Two AA cells lie side by side, 15.0 mm apart and pointing opposite ways. At the rear wall of the battery box one minus end must be joined to the next plus end, and this piece does it.

Datum is the wall's face. Depending on its length (49.5 to 50.5 mm), the minus end stands 4.5 to 3.5 mm off the wall, and plastic rails stop it at 3.0 mm. Those rails are 9.4 mm apart. At the plus end, shoulders 6.2 mm apart and 0.85 mm high pass only the cell's nub, which needs a firm flat to press on.

Under each rail and shoulder runs a slot 0.6 mm deep and 0.2 mm high, open at the box's side, and the piece goes in from there. A spine parts the box's two sides; from its middle the cells' axes lie 7.65 mm out, and the rails and shoulders end at 9.0 mm. Seen from the cells with the open side to the right, the plus end lies below the minus end. It must stay put without glue. It carries up to 0.75 A, and every cell needs at least 2 N of contact force.

One strip has to be both spring and conductor, so it is blanked from 0.15 mm spring steel, formed on a multi-slide and nickel-plated for contact. At that thickness it slides into the 0.2 mm slots.

At the minus end a foot 10.4 mm wide lies under the rails, and a small tooth on each edge bites 0.2 mm into the slot to hold it. A leaf folds back over the foot from its outer edge, so the spring needs no extra room. It is 9 mm wide at the fold, to pass between the rails, and narrows to 5 mm. Free, it stands 5.6 mm off the wall. It should press the shortest cell with 2.6 N and the longest with 5 N, still to be tested. The rails stop the cell before the leaf is overbent.

The plus pad is flat, 7.2 mm wide, and lies on the wall with teeth of its own. A strap 2.5 mm wide along the outer edge joins the two.

The part in build123d (millimetres):

```python
"""Cell bridge.

X runs out from the middle of the spine to the box's open side, Y along the wall from the axis of the cell whose minus end it meets, and Z from the wall's face toward the cells.
"""

import math
from build123d import *

DRAFT = 0.6
SLOPE = math.tan(math.radians(DRAFT))
CELL_L = 50.3
CELL_NUB_D = 5.1
CELL_X = 7.65
CELL_PITCH = 15.0
BAY_Y = 27.0
PLUS_RAILS, MINUS_RAILS = (3.1, 0.85, 8.5), (4.7, 3.0, 5.5)
SLOT_DEPTH = 0.6
FOOT_FROM, FOOT_TO, FOOT_PLAY, STRAP_W = 1.5, 11.9, 0.1, 2.5
TOOTH_AT, TOOTH_L, TOOTH_H = 7.5, 1.5, 0.3
LEAF_T, LEAF_R, LEAF_W, LEAF_TIP_W = 0.15, 0.8, 9.0, 5.0
LEAF_LEGS, LEAF_DROP, LEAF_FREE_H = (0.45, 0.3, 6.6, 0.6), 35, 5.6
TAG_END = 1.5
TAG_HOLE = 1.0
PLUS_Y = BAY_Y + (CELL_X - CELL_NUB_D / 2) * SLOPE - LEAF_T
LEAF_FOLD_H = 2 * (LEAF_R + LEAF_T) + LEAF_LEGS[1]
LEAF_H = 2 * PLUS_Y + LEAF_T - CELL_L
LEAF_RISE, LEAF_FREE_RISE = (math.degrees(math.asin((h - LEAF_FOLD_H) / LEAF_LEGS[2])) for h in (LEAF_H, LEAF_FREE_H))
LEAF_ANGLES = (90, 90 - LEAF_RISE, LEAF_RISE + LEAF_DROP)


def polar(radius, angle):
    return radius * math.cos(math.radians(angle)), radius * math.sin(math.radians(angle))


def strip_sketch(thickness, radius, legs, angles):
    """Section of a bent strip: its underside starts at the origin along +X, and a positive angle folds up."""
    with BuildSketch() as strip:
        with BuildLine():
            start, way = Vector(0, 0), 0
            Line(start, (0, thickness))
            for leg, angle in zip(legs, (*angles, 0)):
                up = Vector(polar(1, way + 90))
                end = start + Vector(polar(leg, way))
                Line(start, end)
                Line(start + up * thickness, end + up * thickness)
                if angle:
                    centre = end + up * (thickness + radius if angle > 0 else -radius)
                    for point in (end, end + up * thickness):
                        ThreePointArc(*(centre + (point - centre).rotate(Axis.Z, angle * share) for share in (0, 0.5, 1)))
                    start, way = centre + (end - centre).rotate(Axis.Z, angle), way + angle
            Line(end, end + up * thickness)
        make_face()
    return strip.sketch


def foot_sketch(gap):
    """Lies flat on the wall with its edges under two rails; a tooth on each edge bites into the slot."""
    half = gap + SLOT_DEPTH - FOOT_PLAY
    with BuildSketch() as foot:
        Polygon((FOOT_FROM, 0), (FOOT_TO, 0), (FOOT_TO, half), (TOOTH_AT, half), (TOOTH_AT, half + TOOTH_H), (TOOTH_AT - TOOTH_L, half), (FOOT_FROM, half), align=None)
        mirror(about=Plane.XZ)
    return foot.sketch


def contact_plate(leaf, pad=0, tag=0, cross=False):
    """What lies on the wall: the foot of a leaf or a bare plus pad, and a strap to the next cell's pad, to a solder tag, or across under the spine."""
    first, second = foot_sketch((MINUS_RAILS if leaf else PLUS_RAILS)[0]), foot_sketch(PLUS_RAILS[0])
    reach, middle = pad or tag + math.copysign(TAG_END, tag), FOOT_TO - STRAP_W / 2
    with BuildSketch() as plate:
        add(first)
        if cross:
            Rectangle(2 * FOOT_TO, 2 * (PLUS_RAILS[0] + SLOT_DEPTH - FOOT_PLAY))
        else:
            with Locations((middle, reach / 2)):
                Rectangle(STRAP_W, abs(reach))
        if pad:
            add(Pos(Y=pad) * second)
        if tag:
            with Locations((middle, tag)):
                Circle(TAG_HOLE / 2, mode=Mode.SUBTRACT)
    return plate.sketch


def cell_contact(leaf, **straps):
    """The leaf is folded back over its foot and drawn as the cell holds it; free, it stands LEAF_FREE_H high.
    It presses a cell of 49.5 with 2.6 N and one of 50.5 with 5 N, and meets the rails at 1250 MPa."""
    plate, section = contact_plate(leaf, **straps), strip_sketch(LEAF_T, LEAF_R, LEAF_LEGS, LEAF_ANGLES)
    root = FOOT_TO + LEAF_LEGS[0] + (LEAF_R + LEAF_T / 2) * math.sin(math.radians(LEAF_RISE))
    crest = root - polar(LEAF_LEGS[2], LEAF_RISE)[0]
    with BuildPart() as contact:
        extrude(plate, LEAF_T)
        if leaf:
            extrude(Pos(X=FOOT_TO) * (Plane.XZ * section), LEAF_W / 2, both=True)
            with BuildSketch(Plane.XY.offset(LEAF_R)):
                Polygon((0, LEAF_TIP_W / 2), (crest, LEAF_TIP_W / 2), (root, LEAF_W / 2), (0, LEAF_W), align=None)
                mirror(about=Plane.XZ)
            extrude(amount=LEAF_FREE_H, mode=Mode.SUBTRACT)
    return contact.part


REAR_BRIDGE = {"leaf": True, "pad": -CELL_PITCH}

result = cell_contact(**REAR_BRIDGE)
```
